We need the moving flap of a compressor valve: it shuts a port by its own spring and bends away to let air through. Datum: the edge where its clamp ends, on the centre line; x toward the tip; mm.

- Port: a round-ended slot, 28 x 8, from x = 11.5 to 39.5, in a ground steel seat.
- Opposite lies a pocket from x = 0 to 44, 20 wide and 2.5 deep. Its floor stops the tip and is solid from x = 34.
- Behind x = 0 two flat plates clamp the flap. Two 3 mm pins stand at x = -6.5, y = ±5.5. There is room back to x = -12.
- The gasket around it will be made to the thickness you choose.

It opens 18 times a second and, when shut, holds 0.9 MPa. Air at up to 200 °C, with oil mist. Four per machine, 1600 a year.

Two stresses settle the thickness. Shut, the flap bridges an 8 mm slot under 0.9 MPa; at 0.4 mm that gives 0.75 x 0.9 x 8² / 0.4² = 270 MPa. Open, its tip lifts 2.5 mm over a free length of 42.5 mm, about 1.5 x 193,000 x 0.4 x 2.5 / 42.5² = 160 MPa. Hardened 301 stainless spring strip takes both, and resists the damp air.

The flap is 13 mm wide, so it laps the port by 2.5 mm on each side and by 3 mm at the tip. The tip is a full half circle: it stays 1.5 mm short of the pocket's end and has no corner to chip.

The root widens to 18 mm to take two 3.2 mm holes, which stop the flap from turning on its pins. It is laser cut from strip, then tumbled, because a burr would hold it off its seat and start a crack.

The model, in CadQuery:

```python
"""Reed. The origin lies 22 mm toward the tip from the brief's datum, so the clamp ends at x = -22 here."""

import cadquery as cq

BOTH = (1, -1)
REED_T = 0.4
REED_ROOT = -22
REED_TIP = 20.5
REED_W = 13
DOWEL_D = 3
DOWELS = [(REED_ROOT - 6.5, s * 5.5) for s in BOTH]

# cross piece at the root, which takes the dowels
root = (
    cq.Workplane("XY")
    .center(REED_ROOT - 6.5, 0)
    .rect(7, 18)
    .extrude(REED_T)
    .edges("|Z")
    .fillet(1)
)

# tongue with a round tip
tongue = (
    cq.Workplane("XY")
    .moveTo(REED_ROOT - 6.5, -REED_W / 2)
    .lineTo(REED_TIP - REED_W / 2, -REED_W / 2)
    .threePointArc((REED_TIP, 0), (REED_TIP - REED_W / 2, REED_W / 2))
    .lineTo(REED_ROOT - 6.5, REED_W / 2)
    .close()
    .extrude(REED_T)
)

result = (
    root.union(tongue)
    .faces(">Z")
    .workplane(origin=(0, 0, 0))
    .pushPoints(DOWELS)
    .hole(DOWEL_D + 0.2)
)
```
